Please design one stud for four places on a breaker's two frame plates, each 1.2 mm thick. On the outer faces, two studs carry the forks of a handle lever: legs 1.5 mm thick, slots 3.1 mm wide, 0.1 mm off the plate. On the inner faces, two carry a latch with legs 1.2 mm thick and 3.1 mm holes, also 0.1 mm off.

The worst load is about 105 N on each lever stud, when a user pushes the handle hard against its stop; the latch studs see 40 N. On the plate's far side, moving parts pass within 0.1 mm, so nothing may stand out there. Outside the plates, the case wall is 1.9 mm away. The lever and latch rock through about 33° and 11°. Quantity: 400,000 a year.

The far side decides the fastening: with 0.1 mm of clearance, an ordinary rivet head would foul. The stud's 2.2 mm tail therefore fills a countersink in the plate, 3.5 mm across and 0.65 mm deep, and finishes flush.

The journal is 3 mm in diameter, for 0.1 mm of play, and 1.6 mm long. That just covers the lever's leg and its gap, and stays 0.3 mm off the case wall. The thinner latch leg is covered too, so one stud serves all four places. The step from 3 to 2.2 mm seats against the plate while the tail is riveted.

The leg's load acts 0.85 mm from the plate: 105 × 0.85 = 89 N mm, or about 85 MPa in the 2.2 mm tail. C10C carries that easily, suits cold heading, and flows into the countersink.

The model, in FreeCAD:

```python
"""Lever stud, drawn as riveted flush into the loose frame plate. It is headed with a straight 2.2 mm tail, about 1.65 mm long."""

import FreeCAD as App
import Part
from FreeCAD import Vector

PIN_D = 3
PIN_TAIL = 2.2
SINK_D = 3.5
FRAME_T = 1.2

sink = (SINK_D - PIN_TAIL) / 2

pin = Part.makeCylinder(PIN_D / 2, 1.6, Vector(0, 0, -1.6))
tail = Part.makeCylinder(PIN_TAIL / 2, FRAME_T - sink)
head = Part.makeCone(PIN_TAIL / 2, SINK_D / 2, sink, Vector(0, 0, FRAME_T - sink))
stud = pin.multiFuse([tail, head]).removeSplitter()

result = stud
Part.show(result)
```
